Needed: the lower length of the thumb on a hand form that displays a measuring glove. 300 a year.

Datum: the glove's outer thumb pivot; z runs toward the thumb's tip, and the pad side is at negative y.

- The palm is a hollow, rigid shell. Its socket is an oval of about 22.8 x 20.8 mm at z -12, centred on x 0.8 and y -16.8, and opens into the hollow.
- The thumb's tip is a separate soft piece. Its face is 23 mm wide, from about y -26 to -4, on a plane through the pivot that falls 8° toward the pad side. It is bonded on.
- A rigid ring of the glove passes round the thumb near the pivot. Its opening runs from y -31.4 to -3.9.
- With nobody wearing the glove, this piece alone holds up the glove's thumb, about 30 g.
- It plugs in by hand, without tools.

Soft foam lets the thumb squeeze into its socket and grip there. A rigid thumb would need a close fit to a printed shell, and a fastener. The foam is self-skinning and comes out of a two-part mould.

At z -12 the section is 24 x 22 mm, 0.6 mm larger on each side than the socket. That squeeze holds the glove's thumb in place. Below, the root runs on to z -61 inside the hollow palm and narrows to a blunt end, which leads it in. At about z -58 its nail side, toward negative x, presses about 1 mm into the palm's wall, and its other sides stand free. So the end steadies the thumb only against tipping toward the pad side; the other way, the hold comes from the socket and the wall just below it alone.

Near the pivot the body is 23.2 mm wide and lies between y -25.6 and -4.2, so it passes through the ring. The upper end is cut flat on the 8° plane, to match the tip's face. The sections shift sideways by up to 3 mm on the way down, as a thumb does where it joins the hand.

The model, in CadQuery:

```python
"""Display thumb."""

import math
import cadquery as cq

THUMB_FORM = [(-61, -1.6, 3, -36, -31), (-58, -1.2, 6, -39, -26), (-48, 0.8, 7.6, -38, -22), (-36, 2.8, 9, -35, -16.6), (-24, 3, 10.6, -31.6, -11.6), (-12, 0.8, 12, -27.8, -5.8), (0, 0, 11.6, -25.6, -4.2), (15, 0, 10.4, -25, -4),
              (25, 0, 10.6, -24, -2.4), (32, 0, 10.4, -19.6, -1), (41, 0, 8.8, -15.2, -1.8), (46.2, 0, 6.2, -11.7, -3.8), (48.8, 0, 2.6, -8.4, -5.6)]
THUMB_CREASE = 188  # each digit is in two lengths, which part along this heading from the outer axis; they are bonded there and bend as one


def polar(r, angle, about=(0, 0)):
    return about[0] + r * math.cos(math.radians(angle)), about[1] + r * math.sin(math.radians(angle))


def even(rows, count):
    """Rows at even steps, on curves that pass through the given ones and never overshoot them."""
    steps = [math.hypot(b[0] - a[0], max(abs(v - u) for u, v in zip(a[1:5], b[1:5]))) for a, b in zip(rows, rows[1:])]
    rates = [[(v - u) / h for u, v in zip(a, b)] for a, b, h in zip(rows, rows[1:], steps)]
    slopes = [rates[0], *([2 * p * q / (p + q) if p * q > 0 else 0 for p, q in zip(a, b)] for a, b in zip(rates, rates[1:])), rates[-1]]
    run, out = [0], []
    for h in steps:
        run.append(run[-1] + h)
    for i in range(count):
        s = i * run[-1] / (count - 1)
        k = min(sum(r <= s for r in run) - 1, len(steps) - 1)
        t, h = (s - run[k]) / steps[k], steps[k]
        out.append([(1 + 2 * t) * (1 - t) ** 2 * a + t * (1 - t) ** 2 * h * p + t * t * (3 - 2 * t) * b + t * t * (t - 1) * h * q for a, b, p, q in zip(rows[k], rows[k + 1], slopes[k], slopes[k + 1])])
    return out


def oval(at, u0, u1, v0, v1, full, points=24):
    """A closed section. full: 2 is an ellipse and 3 is fuller."""
    ring = []
    for k in range(points):
        c, s = polar(1, 90 + 360 * k / points)
        r = (abs(c) ** full + abs(s) ** full) ** (-1 / full)
        ring.append(cq.Vector((u0 + u1 + (u1 - u0) * r * c) / 2, (v0 + v1 + (v1 - v0) * r * s) / 2, at))
    return cq.Wire.assembleEdges([cq.Edge.makeSpline(ring, periodic=True, parameters=list(range(points + 1)))])


def body(rows, full=2.3, count=16):
    """A smooth solid through rows: place, u from, u to, v from, v to."""
    return cq.Workplane(obj=cq.Solid.makeLoft([oval(*r, full) for r in even(rows, count)]))


digit = body([(z, x - w, x + w, front, back) for z, x, w, front, back in THUMB_FORM], 2.15, 30)
length = cq.Workplane("XY").box(60, 180, 90, centered=(True, True, False)).rotate((0, 0, 0), (1, 0, 0), THUMB_CREASE)

result = digit.intersect(length)
```
